A toy locomotive's body is a glued stack, and this part is its middle layer. Positions run rearward from the front dowel's axis.

- Below: two cross blocks, 42 mm wide, from -10 to 10 mm and from 87 to 107 mm, joined by a strip 17 mm wide.
- Above: a boiler with a 10.4 mm wide flat, from -7 to 73 mm; a cab block 29 mm wide, from 73.5 to 105 mm; side boards whose outer faces are 39 mm apart.
- Dowels of 4.9 mm at 0 and 97 mm stand 6.5 mm above the cross blocks. They must enter the parts above by at least 2 mm.
- 3 mm screws pass freely at 44.5 and 81 mm.
- It must not reach past the cross blocks' outer faces.
- A coupling tug of 90 N arrives through either dowel.
- Indoor use, 500 a year.

The pieces above and below all glue to this part, so it should be flat and plain: a sawn beech board, 113 x 42 x 4 mm, with the grain lengthwise.

The dowels limit the thickness. They stand 6.5 mm above the cross blocks, so 4 mm of board leaves 2.5 mm to enter the boiler and cab. Even if the board alone took the 90 N tug, the dowel would press on it with 90/(4.9 x 4) = 4.6 MPa, which beech bears.

The 42 mm width matches the cross blocks and leaves a 1.5 mm lip outside each side board. The rear end is flush with the rear block, and the front block shows 4 mm ahead of the board.

All four holes lie on the centreline and are drilled in one jig: 5 mm for the dowels, with 0.1 mm for glue, and 3.5 mm to clear the screws.

CAD program (CadQuery, mm):

```python
"""Footplate. x runs rearward from the board's front edge, which lies 6 mm ahead of the front dowel's axis."""

import cadquery as cq

PLATE_L = 113
PLATE_W = 42
PLATE_T = 4
BEAM_L = 20
FRONT_BEAM_X, REAR_BEAM_X = 6, PLATE_L - BEAM_L / 2
DOME_X = 50.5
BUSH_HOLE = 5
BODY_SCREW_XS = (DOME_X, 87)
BODY_CLEAR = 3.5

result = (
    cq.Workplane("XY")
    .box(PLATE_L, PLATE_W, PLATE_T, centered=(False, True, False))
    .faces(">Z")
    .workplane(origin=(0, 0, PLATE_T))
    .pushPoints([(x, 0) for x in BODY_SCREW_XS])
    .hole(BODY_CLEAR)
    .faces(">Z")
    .workplane(origin=(0, 0, PLATE_T))
    .pushPoints([(x, 0) for x in (FRONT_BEAM_X, REAR_BEAM_X)])
    .hole(BUSH_HOLE)
)
```
